On a driverless forklift, the far side of the cabinet needs an upright wall that holds the sheet cover and the battery isolator. x counts rearward from the mast's front, z from the floor.

- It stands between the deck, z = 135, and the console's underside, z = 1,030, against the mast post's rear face at x = 100.
- The cover lies on its outside from x = 185 rearward and starts to curve inward at x = 220. Three M6 screws hold it, at x = 200 and z = 220, 580 and 940.
- The isolator has a 22 mm threaded neck at x = 142, z = 895. Its knob is 56 across and must be reached without opening the cover. Its body behind is 60 square.
- A castor bracket, welded inside at z = 160 to 180, pushes up with about 500 N in normal travel.
- Dry indoor use; 1,000 a year.

Since the cover begins at x = 185, the strip between it and the post stays in the open, and the isolator belongs there. Its knob spans x = 114 to 170, so a hand reaches it with the cover on.

The wall is a plain rectangle, 115 x 895, laser-cut from 8 mm S235. It ends at x = 215, just before the cover curves away, so it meets only flat sheet. The full height lets it be welded to the deck below and end level with the console's seat above.

Eight millimetres is more than 500 N asks for. It gives the three M6 threads 8 mm of length, so the cover's screws need no nuts behind. The isolator's hole is 22.5, which clears its neck by 0.5.

CAD program (build123d, mm):

```python
"""Isolator wall. The far side wall, with the hole for the battery isolator.

Drawn lying flat: x counts from the mast's front, y is the height above the floor, and z runs through the thickness from the outside in.
"""

from build123d import *

POST_D = 100
DECK_Z = 135
COVER_TOP = 1030
COVER_SCREW_X, COVER_SCREW_Z = 200, (220, 580, 940)
WALL_T = 8
WALL_X = 215
SWITCH_HOLE = 22.5
ISOLATOR = (142, 895)  # x and z of the battery isolator in the far side wall


def block(x0, x1, y0, y1, z0, z1, mode=Mode.ADD):
    with Locations(((x0 + x1) / 2, (y0 + y1) / 2, (z0 + z1) / 2)):
        Box(abs(x1 - x0), abs(y1 - y0), abs(z1 - z0), mode=mode)


def boss(d, z0, z1, points=((0, 0),), on=Plane.XY, mode=Mode.ADD):
    """A round at each point of a plane, from z0 to z1 along its normal."""
    with Locations(*(on.location * Pos(*p, (z0 + z1) / 2) for p in points)):
        Cylinder(d / 2, abs(z1 - z0), mode=mode)


def bore(d, z0, z1, points=((0, 0),), on=Plane.XY):
    boss(d, z0, z1, points, on, Mode.SUBTRACT)


def make_side_wall():
    with BuildPart() as wall:
        block(POST_D, WALL_X, DECK_Z, COVER_TOP, 0, WALL_T)
        bore(6, 0, WALL_T, [(COVER_SCREW_X, z) for z in COVER_SCREW_Z])
    return wall.part


with BuildPart() as wall:
    add(make_side_wall())
    bore(SWITCH_HOLE, 0, WALL_T, [ISOLATOR])

result = wall.part
```
